Eight status lamps sit in a row behind one long window in a load port's header. Operators must see at a glance which are lit, so light from one lamp must not spill into its neighbour's field. Sizes count from the middle of the row.
- Lamp board: 306 x 40, behind the part. Its lamps stand at a pitch of 34, and it has 3.2 holes at ±147 across and ±12 up.
- Window: a 1 mm translucent plastic sheet, 283 x 36, carried on the part's front.
- Header cover: its opening is 273 x 27. From the board's face to the back of the cover there are 15.9.
- Load: only its own weight and the window's.
- Room air, 20 to 25 °C.
- 200 a year.

Each lamp gets a cell of its own, so the part is a bar with eight openings. Black ABS stops the light and takes glue well, which the window needs. I mill it, because 200 a year would not pay for a mould.

The cells are 31 x 26 mm at the lamps' pitch of 34, which leaves opaque walls of 3 mm. Together they span 269 mm, so all eight show fully in the 273 x 27 opening. Their corners have a radius of 3.5 mm for the cutter.

The bar is 306 x 36 mm and 10 thick. With the window on it, 4.9 mm stay free to the cover. Above and below the cells 5 mm of face is left for the glue.

Four M3 screws go through the solid ends at ±147, in line with the board's holes, and hold board and baffle together. They lie outside the window, so its sheet needs no holes.

The model, in build123d:

```python
"""Lamp baffle. Gives each lamp a cell of its own behind the window."""

from math import acos, sin, tan
from build123d import *

CLEARANCE = {2.5: 2.9, 3: 3.4, 4: 4.5, 5: 5.5, 6: 6.6, 8: 9}
CAP_HEAD = {2.5: 4.5, 3: 5.5, 4: 7, 5: 8.5, 6: 10}


def both(v, about=0):
    return about - v, about + v


def grid(us, vs):
    return [(u, v) for u in us for v in vs]


def row(middle, pitch, count):
    return [middle + pitch * (k - (count - 1) / 2) for k in range(count)]


def rect(u0, u1, v0, v1, r=0):
    return [(u0, v0, r), (u1, v0, r), (u1, v1, r), (u0, v1, r)]


def centred(width, height, r=0, about=(0, 0)):
    return rect(*both(width / 2, about[0]), *both(height / 2, about[1]), r)


LAMP_X = row(0, 34, 8)
LAMP_SCREWS = grid(both(147), both(12))
BAFFLE = (306, 36)
BAFFLE_T = 10
BAFFLE_BORE = 1.5
CUT = Mode.SUBTRACT
FROM_FOOT = (Align.CENTER, Align.CENTER, Align.MIN)
WAY = {"+x": (1, 0, 0), "-x": (-1, 0, 0), "+y": (0, 1, 0), "-y": (0, -1, 0), "+z": (0, 0, 1), "-z": (0, 0, -1)}


def on_z(z, points):
    return [(u, v, z) for u, v in points]


def seat(point, way="+z", x=None):
    """A place whose z points along way."""
    z = Vector(WAY.get(way, way))
    return Plane(point, WAY.get(x, x) or ((0, 1, 0) if abs(z.X) > 0.01 else (1, 0, 0)), z).location


def seats(points, way="+z", x=None):
    return [seat(p, way, x) for p in points]


def outline(corners):
    """A face through the corners (u, v) or (u, v, radius)."""
    points, edges, ends = [Vector(*c[:2]) for c in corners], [], []
    for k, (p, corner) in enumerate(zip(points, corners)):
        radius = corner[2] if len(corner) > 2 else 0
        if not radius:
            ends.append((p, p))
            continue
        back, on = (points[k - 1] - p).normalized(), (points[(k + 1) % len(points)] - p).normalized()
        half = acos(back.dot(on)) / 2
        ends.append((p + back * (radius / tan(half)), p + on * (radius / tan(half))))
        edges.append(Edge.make_three_point_arc(ends[-1][0], p + (back + on).normalized() * (radius / sin(half) - radius), ends[-1][1]))
    edges += [Edge.make_line(a[1], b[0]) for a, b in zip(ends, ends[1:] + ends[:1]) if (a[1] - b[0]).length > 1e-6]
    return Face(Wire(edges))


def slab(corners, axis, start, end, mode=Mode.ADD):
    """Extrudes an outline along an axis. Its corners are (y, z) for x, (x, z) for y and (x, y) for z."""
    plane = {"x": Plane.YZ.offset(start), "y": Plane.XZ.offset(-start), "z": Plane.XY.offset(start)}[axis]
    extrude(plane * outline(corners), end - start, dir=WAY["+" + axis], mode=mode)


def rod(d, points, way, length, mode=Mode.ADD):
    with Locations(*[Plane(p, z_dir=WAY.get(way, way)) for p in points]):
        Cylinder(d / 2, length, align=FROM_FOOT, mode=mode)


def drill(d, points, way, depth):
    rod(d, points, way, depth, CUT)


def clear(m, points, way, depth, bore=0, sunk=False):
    """Clearance holes for M screws: plain, counterbored so deep, or countersunk."""
    drill(CLEARANCE[m], points, way, depth)
    if bore:
        drill(CAP_HEAD[m] + 1, points, way, bore)
    if sunk:
        with Locations(*seats(points, way)):
            Cone(1.12 * m, m / 2, 0.62 * m, align=FROM_FOOT, mode=CUT)


cell, cell_r = (31, 26), 3.5
with BuildPart() as p:
    Box(*BAFFLE, BAFFLE_T, align=FROM_FOOT)
    for x in LAMP_X:
        slab(centred(*cell, cell_r, (x, 0)), "z", 0, BAFFLE_T, CUT)
    clear(3, on_z(BAFFLE_T, LAMP_SCREWS), "-z", BAFFLE_T, bore=BAFFLE_BORE)

result = p.part
```
